Between its legs, the body of a six-legged robot has four equal waists, where the edges of its two plates curve inward. This part closes one waist against fingers.

- The plates are 60.3 mm apart. Their edge is a hollow arc of 182 mm radius.
- Datum: the middle of that arc, on the lower plate; x outward, y along the edge.
- Cover at least 80 mm of the edge.
- M4 screws come through both plates at (-5, 0) and (-2.2, ±32).
- The lower plate, 2.28 mm thick, has locating holes of 3.4 mm at (-3.3, ±25).
- In the two rear waists the middle leg's post, an aluminium channel, stands between the plates. It begins 42.6 mm from the datum along the edge.
- The same part must fit all four waists.
- It carries no leg loads, only knocks and the pull of its screws.
- Keep it light; the legs carry every gram.
- Dry indoor use. Eight are needed a year.

Low weight and low load allow a thin skin: 1.8 mm of PETG, curved to the plates' 182 mm radius and 83 mm long. The curve also stiffens it. Everything lies symmetrically about the middle, so one part fits all four places. The rear waists set its length: at 85 mm the wall would end only 0.1 mm from the leg's post, which is less than the print and the channel can vary. 83 mm leaves 1.1 mm, and still covers the 80 mm asked.

The skin is too thin for threads. Six bosses, 9.6 mm across, stand behind it at the screws and take M4 inserts in holes 7 mm deep, with 2 mm of plastic round each hole. A triangular rib, 2.4 mm thick, ties each lower boss to the skin.

Two pegs, 3 mm across and 2 mm high, hold the wall in place while the screws are started. They end inside the lower plate.

It is printed on its top edge, with the pegs up. The lower bosses then need support, but the outer face comes out clean.

CAD program (CadQuery, mm):

```python
"""Side wall. Follows a waist of the plates; the middle of its hollow face is at the origin."""

from math import sqrt
import cadquery as cq

INSERT_HOLE = {2.5: 3.5, 3: 4, 4: 5.6}  # for heat-set inserts
PEG_D = 3
PEG_H = 2
WALL, THIN_WALL = 2.4, 1.8  # four and three beads
POST_H = 60.325
BAY_R = 182
SIDE_HALF, SIDE_BOLTS, SIDE_PEGS = 41.5, (-32, 0, 32), (-25, 25)  # the ends clear the middle leg's post by 1.1
BOLT_INSET = 5
LEDGE_H = 7.5
SIDE_WALL_BOLTS, SIDE_WALL_PEGS = ([(BAY_R - sqrt((BAY_R + BOLT_INSET) ** 2 - y * y), y) for y in places] for places in (SIDE_BOLTS, SIDE_PEGS))


def insert_holes(points, z, d, depth, way=1):
    """Holes for heat-set inserts, into the face at z that looks up (way 1) or down (way -1)."""
    return cq.Workplane(origin=(0, 0, z)).pushPoints(points).circle(INSERT_HOLE[d] / 2).extrude(-way * depth)


def peg():
    return cq.Workplane().circle(PEG_D / 2).extrude(-PEG_H).faces("<Z").edges().chamfer(0.5)


def bosses(points, z, height):
    return cq.Workplane(origin=(0, 0, z)).pushPoints(points).circle(boss - 0.2).extrude(height)


boss, pin = BOLT_INSET, peg()
part = (
    cq.Workplane()
    .center(BAY_R, 0)
    .circle(BAY_R + THIN_WALL)
    .circle(BAY_R)
    .extrude(POST_H)
    .intersect(cq.Workplane().box(30, 2 * SIDE_HALF, POST_H, centered=(True, True, False)))
    .union(bosses(SIDE_WALL_BOLTS, 0, LEDGE_H + 1))
    .union(bosses(SIDE_WALL_PEGS, 0, LEDGE_H + 1))
    .union(bosses(SIDE_WALL_BOLTS, POST_H, -(LEDGE_H + 1)))
)
for x, y in SIDE_WALL_PEGS:
    part = part.union(pin.translate((x, y, 0)))
for x, y in SIDE_WALL_BOLTS:  # a rib over each lower boss
    rib = (
        cq.Workplane("XZ", origin=(x, y, 0))
        .polyline([(boss - 1, LEDGE_H), (boss - 1, LEDGE_H + 3 * boss), (-boss + 0.6, LEDGE_H)])
        .close()
        .extrude(WALL / 2, both=True)
    )
    part = part.union(rib)
part = part.cut(insert_holes(SIDE_WALL_BOLTS, 0, 4, 7, -1))
part = part.cut(insert_holes(SIDE_WALL_BOLTS, POST_H, 4, 7))

result = part
```
